This rail guides the right side of a drive tray and takes the handle's 50 N pull. Datum: front end y 0, mid-height z 0, x from the tray's centre.

Its neighbours are the drive's side at x 35.1 and the bay wall, 0.2 to 0.5 mm outside x 38.1, in a guide for a rail 15 mm high. M3 × 4.5 countersunk drive screws, with 5 mm heads, sit at z −4.5, two on this side: at y 21.4 and 98, or at y 36 and 112.6 for a drive set further back; they may enter the drive 2 mm.

A zinc handle bracket ends at x 36.4, filling y 5.4 to 7.45 and z ±5.6. Its 4.2 mm sleeve, at x 23.5, z 0, ends at y 10.45 under a 6.5 mm screw head; the shield's rear face is at y 9.0. The rail goes on sideways, after the bracket. A claw 3.2 mm thick swings out at mid-height between y 1 and 9.5. The coil of the handle lever's spring reaches x 35.3, at y −0.3 to 4.7 and z 1.6 to 4.6.

A 0.15 mm grounding strip, 3.7 mm wide, lies outside from y 17 to 52, its ends passing inward. Round an eye at each of the two front holes it widens to 6 mm, and two petals 1.8 mm wide bend into the countersink. Behind them it bows out to the bay wall, and a dimple near its rear end touches the drive. V-0 plastic if plastic; 200,000 a year.

The rail has to slide over a sleeve that is already in place, so its flange has a slot 4.3 mm wide, open toward the tray's centre. A round seat behind it takes the screw's head, which then keeps the flange from sliding back out.

The pull doesn't rely on that screw. The bracket's end sits in a pocket 1.5 mm deep with 0.05 mm of play at the front, and bears on about 5 mm² there: 10 MPa at 50 N, which PC-ABS V0 carries.

The part is moulded and drawn across its 3 mm thickness. The round seat in the flange, 0.9 mm deep, is an undercut in that draw, so the tool needs a slide that forms it from behind. Pockets 1.5 mm deep core out the inner face. The claw's slot, 4.2 mm high, runs right through and is formed by the outer tool half.

Screw seats 0.4 mm deep put the heads 0.2 mm below the sliding face and the tips 1.7 mm into the drive. The front holes, 3.2 mm, locate; the rear ones are 3.4 mm.

The part in CadQuery (millimetres):

```python
"""Right rail."""

from math import copysign, radians, tan
import cadquery as cq

DRAFT = 1
PLAY = 0.2
SNUG = 0.05  # the play of what locates
BAY_W, HOLE_PITCH, HOLE_UP, HOLE_D = 70.2, 76.6, 3, 3.2
FRONT_HOLES = (21.4, 36)  # the forward set leaves room for an interposer
REAR_HOLES = [y + HOLE_PITCH for y in FRONT_HOLES]
REAR_HOLE_D, REAR_SEAT_W = 3.4, 5.5  # ISO 273 medium for M3: the front holes locate, and the rear ones take up the scatter of the pitch
RAIL_L, RAIL_H, RAIL_T = 126.2, 15, 3
RAIL_IN = BAY_W / 2
RAIL_MID, RAIL_OUT = RAIL_IN + RAIL_T / 2, RAIL_IN + RAIL_T
TOP = RAIL_H / 2
HOLE_Z = HOLE_UP - TOP
RAIL_CHAMFER, RAIL_LEAD, REBATE = 1, (0.6, 2), 0.4
SINK_D, HEAD_SUNK = 5.1, 0.2  # the drive screws' heads lie below the faces that slide
FLANGE_TIP, FLANGE_FRONT, FLANGE_BACK = 18, 9, 11.35
SCREW_Y = FLANGE_BACK - PLAY / 2  # the top of the flange screw's head
POCKET_DEPTH, POCKET_Z, POCKET_R = RAIL_T / 2, 5.7, 0.4
RIGHT_POCKETS = [((12, 62.6), -0.9), ((64.3, 94.2), -POCKET_Z), ((95.6, 104.8), -0.6), ((101.7, 104.8), -POCKET_Z)]  # y, lower edge
REAR_SLOT_Y = (119, 124)
RIGHT_SLOT_Z = [(4.4, 6.1), (-6.3, -4.8)]
DRIVE_SCREW = (3, 5, 4.5)  # countersunk; it enters the drive 1.7, and SFF-8201 allows 2 in the thinnest
HEAD_RIM = 0.2
BRACKET_SCREW, WAFER_H = (2.5, 6.5, 8), 0.8  # with a flat wafer head
STRIP_T = 0.15
SEAT_DEPTH, TAB_DEPTH, TOE_DEPTH = HEAD_SUNK + HEAD_RIM, 0.5, 0.4
SEAT_X = RAIL_OUT - SEAT_DEPTH
LEAF_X, TAB_X, TAIL_X = SEAT_X + STRIP_T / 2, RAIL_IN + TAB_DEPTH - STRIP_T / 2, RAIL_IN + STRIP_T / 2
BOW = [(LEAF_X, 40.5), (38.8, 47.5), (37.8, 52.5), (TAIL_X, 57.2)]
TOE = [(TAIL_X, 62.2), (TAIL_X + TOE_DEPTH - STRIP_T, 63.7)]  # it presses on the rail, and leaves the dimple free to give
LEAF_PATH = [(TAB_X, 13.6), (TAB_X, 15.9), (LEAF_X, 17.1), *BOW, *TOE]
LEAF_W = 3.7
TAB_W, LOBE = 2.8, [(-3.6, LEAF_W / 2), (-2, HOLE_UP), (2, HOLE_UP), (3.6, LEAF_W / 2)]  # the edge beside an eye
TAB_SLOT_Y, TAIL_SLOT_Y = (15.3, 17.6), (51.6, 60)
PETAL_W = 1.8
BEZEL_BACK = FLANGE_FRONT - STRIP_T
WALL = 1.4
WALL_Y = BEZEL_BACK - WALL
HUB_H = 3.2
CLAW_WAY = HUB_H + 1
CLAW_SLOT_Y = (-1, 9.7)  # in the right rail
BASE_Y = 5.4
BASE_Z = 5.6
FORK_Z = (4.8, 6.6)
NUT_X = 23.5
SLEEVE_D, SLEEVE_Y = 4.2, SCREW_Y - WAFER_H  # the screw is tightened on this sleeve, and not on plastic
SPRING_ROOM = 0.5


def about(middle, size):
    return middle - size / 2, middle + size / 2


def countersink(y, d, head):
    """The cutter of a 90 degree countersunk drive hole at y, entering from the seat."""
    return (
        cq.Workplane("XY", origin=(SEAT_X, y, HOLE_Z))
        .polyline([(1, 0), (1, head / 2), (0, head / 2), ((d - head) / 2, d / 2), (-RAIL_T, d / 2), (-RAIL_T, 0)])
        .close()
        .revolve(360, (0, 0, 0), (1, 0, 0))
    )


def cut_pockets(body, x, depth, places, r=0):
    """Cut drafted pockets in a rail's face at x, each given by its limits in y and z."""
    for y, z in places:
        sketch = cq.Sketch().rect(y[1] - y[0], z[1] - z[0])
        if r:
            sketch = sketch.vertices().fillet(r)
        pocket = (
            cq.Workplane("YZ", origin=(x, sum(y) / 2, sum(z) / 2))
            .placeSketch(sketch)
            .extrude(depth, taper=DRAFT)
        )
        body = body.cut(pocket)
    return body


def cut_slots(body, places):
    """Cut slots through a rail, drafted from both faces."""
    body = cut_pockets(body, RAIL_IN, RAIL_T / 2, places)
    return cut_pockets(body, RAIL_OUT, -RAIL_T / 2, places)


def petal_grooves(y):
    """The cutter that takes a countersink one strip's thickness deeper under two petals."""
    return countersink(y, DRIVE_SCREW[0], DRIVE_SCREW[1] + 3 * STRIP_T).intersect(
        cq.Workplane("XY", origin=(SEAT_X, y, HOLE_Z)).box(2 * RAIL_T, 2 * SINK_D, PETAL_W + PLAY)
    )


def rail():
    """The rail's bar, flange, drive holes and the seat of the grounding spring."""
    seat_z, tab_z = about(HOLE_Z, LEAF_W + PLAY), about(HOLE_Z, TAB_W + PLAY)
    root, tip = [TOP - (RAIL_MID - x) * tan(radians(DRAFT)) for x in (RAIL_IN, FLANGE_TIP)]
    side = cq.Sketch().rect(RAIL_L, RAIL_H).vertices().chamfer(RAIL_CHAMFER * 0.6)
    body = (
        cq.Workplane("YZ", origin=(RAIL_MID, RAIL_L / 2, 0))
        .placeSketch(side)
        .extrude(RAIL_T / 2, both=True, taper=DRAFT)
    )
    # A chamfer at the front end, and at the rear the lead-in that finds the bay
    for corner in (
        [(RAIL_OUT - RAIL_CHAMFER, 0), (RAIL_OUT, 0), (RAIL_OUT, RAIL_CHAMFER)],
        [(RAIL_OUT - RAIL_LEAD[0], RAIL_L), (RAIL_OUT, RAIL_L), (RAIL_OUT, RAIL_L - RAIL_LEAD[1])],
    ):
        body = body.cut(cq.Workplane("XY").polyline(corner).close().extrude(TOP, both=True))
    body = body.cut(
        cq.Workplane("YZ", origin=(RAIL_OUT, 0, TOP - REBATE))
        .rect(RAIL_L, REBATE, centered=False)
        .extrude(-REBATE)
    )
    # Flange
    flange = (
        cq.Workplane("XZ", origin=(0, FLANGE_BACK, 0))
        .polyline([(RAIL_IN, root), (FLANGE_TIP, tip), (FLANGE_TIP, -tip), (RAIL_IN, -root)])
        .close()
        .extrude(FLANGE_BACK - FLANGE_FRONT)
        .edges("|Y and <X")
        .fillet(0.8)
    )
    body = body.union(flange)
    # Seat of the grounding spring, with a slot for its tab, room under its bow and a window for its tail
    body = cut_pockets(body, RAIL_OUT, -SEAT_DEPTH, [((TAB_SLOT_Y[0], TAIL_SLOT_Y[0]), seat_z)])
    for y in FRONT_HOLES:
        a, b, c, d = [(y + u + copysign(PLAY, u), HOLE_Z + v + PLAY / 2) for u, v in LOBE]
        # The slopes of the lobe run on into the seat
        lobe = [(2 * a[0] - b[0], 2 * a[1] - b[1]), b, c, (2 * d[0] - c[0], 2 * d[1] - c[1])]
        body = body.cut(
            cq.Workplane("YZ", origin=(RAIL_OUT, 0, 0))
            .polyline(lobe)
            .close()
            .extrude(-SEAT_DEPTH, taper=DRAFT)
        )
        body = cut_pockets(body, RAIL_OUT, -SEAT_DEPTH, [((a[0], d[0]), (-TOP - 1, HOLE_Z))])
    body = cut_pockets(body, RAIL_OUT, -RAIL_T / 2, [(TAB_SLOT_Y, tab_z), ((BOW[0][1], TAIL_SLOT_Y[1]), seat_z)])
    body = cut_pockets(body, RAIL_IN, RAIL_T / 2, [(TAB_SLOT_Y, tab_z), (TAIL_SLOT_Y, seat_z)])
    body = cut_pockets(body, RAIL_IN, TAB_DEPTH, [((LEAF_PATH[0][1] - PLAY, TAB_SLOT_Y[1]), tab_z)])
    body = cut_pockets(body, RAIL_IN, TOE_DEPTH, [((TAIL_SLOT_Y[0], TOE[1][1] + 1), seat_z)])
    # Seats for the heads of the rear screws, open to the lower edge
    body = body.cut(
        cq.Workplane("YZ", origin=(RAIL_OUT, 0, 0))
        .pushPoints([(y, -TOP) for y in REAR_HOLES])
        .slot2D(2 * HOLE_UP + REAR_SEAT_W, REAR_SEAT_W, 90)
        .extrude(-SEAT_DEPTH, taper=DRAFT)
    )
    # Drive holes, all with the same full countersink; the front ones have grooves for the spring's petals
    for holes, d in ((FRONT_HOLES, HOLE_D), (REAR_HOLES, REAR_HOLE_D)):
        for y in holes:
            body = body.cut(countersink(y, d, DRIVE_SCREW[1]))
    for y in FRONT_HOLES:
        body = body.cut(petal_grooves(y))
    return body


part = rail()
part = cut_pockets(part, RAIL_IN, POCKET_DEPTH, [(y, (low, POCKET_Z)) for y, low in RIGHT_POCKETS], POCKET_R)
part = part.cut(
    cq.Workplane("YZ", origin=(RAIL_IN, RIGHT_POCKETS[0][0][0], TOP - REBATE))
    .rect(RAIL_L - RIGHT_POCKETS[0][0][0], REBATE, centered=False)
    .extrude(REBATE)
)
part = cut_pockets(part, RAIL_OUT, -RAIL_T, [(CLAW_SLOT_Y, about(0, CLAW_WAY))])
part = cut_slots(part, [(REAR_SLOT_Y, z) for z in RIGHT_SLOT_Z])
# Room for the lever spring, and the pocket in which the bracket hooks and passes on the lever's pull
part = cut_pockets(part, RAIL_IN, SPRING_ROOM, [((-1, WALL_Y), (0, FORK_Z[0] + 2 * PLAY))])
part = cut_pockets(part, RAIL_IN, POCKET_DEPTH, [((BASE_Y - SNUG, WALL_Y + PLAY), about(0, 2 * BASE_Z + PLAY))])
# The flange slides sideways onto the bracket's sleeve, and the screw's head in its seat keeps it there
part = part.cut(
    cq.Workplane("XZ", origin=(FLANGE_TIP, FLANGE_BACK, 0))
    .slot2D(2 * (NUT_X - FLANGE_TIP) + SLEEVE_D + 2 * SNUG, SLEEVE_D + 2 * SNUG)
    .extrude(FLANGE_BACK - FLANGE_FRONT)
)
part = part.cut(
    cq.Workplane("XZ", origin=(NUT_X, FLANGE_BACK, 0))
    .circle((BRACKET_SCREW[1] + PLAY) / 2)
    .extrude(FLANGE_BACK - SLEEVE_Y)
)

result = part
```
